- Keeps a motor's front ball bearing in its seat when the shaft is pushed rearward with 98 N.
- Datum: the rear face of the bearing's outer ring, 62 outside. The inner ring, about 40 outside, turns and must stay free, as must the bearing's seal.
- Around it stand three bosses with M4 threads, on a 76 circle at 120 degrees. Their faces lie 0.15 below the datum, so that the ring is clamped at any width in tolerance.
- Room behind the datum: 100 across, 8 deep, screw heads included.
- Dry, warm, inside the motor. 20,000 a year.

98 N is little; tightening is the real load. The plate bridges from the ring's edge, at radius 31, to the screws at 38. Closing the 0.15 gap over 7 mm turns the plate's section by 0.021 rad, and at the bore that strains the surface by 1.5 x 0.021 / 27, or about 250 MPa, a little more near the screws. S355 stands it at 3 mm; mild steel would yield.

The 54 bore laps the outer ring by 4 mm and clears the inner ring by about 7. The 90 outside leaves 4.7 mm of metal beyond the 4.5 mm holes. It's a flat ring with three holes, so one stroke of a compound die pierces and blanks it. Tumbling takes off the burr and zinc keeps it from rusting.

The model, in build123d:

```python
"""Bearing retainer."""

import math
from functools import cache
from build123d import *

CLEAR = {2.5: 2.9, 3: 3.4, 4: 4.5, 6: 6.6}
RETAINER_D = 90
RETAINER_BORE = 54
RETAINER_T = 3
RETAINER_PCD = 76
THIRDS = (30, 150, 270)


def polar(radius, angle):
    return radius * math.cos(math.radians(angle)), radius * math.sin(math.radians(angle))


def circle_of(diameter, angles):
    return [polar(diameter / 2, angle) for angle in angles]


@cache
def make_bearing_retainer():
    """It bridges from the outer ring to its bosses, at 270 MPa under the screws' 3 kN."""
    with BuildPart() as plate:
        with BuildSketch():
            Circle(RETAINER_D / 2)
            Circle(RETAINER_BORE / 2, mode=Mode.SUBTRACT)
            with Locations(circle_of(RETAINER_PCD, THIRDS)):
                Circle(CLEAR[4] / 2, mode=Mode.SUBTRACT)
        extrude(amount=RETAINER_T)
    return plate.part


result = make_bearing_retainer()
```
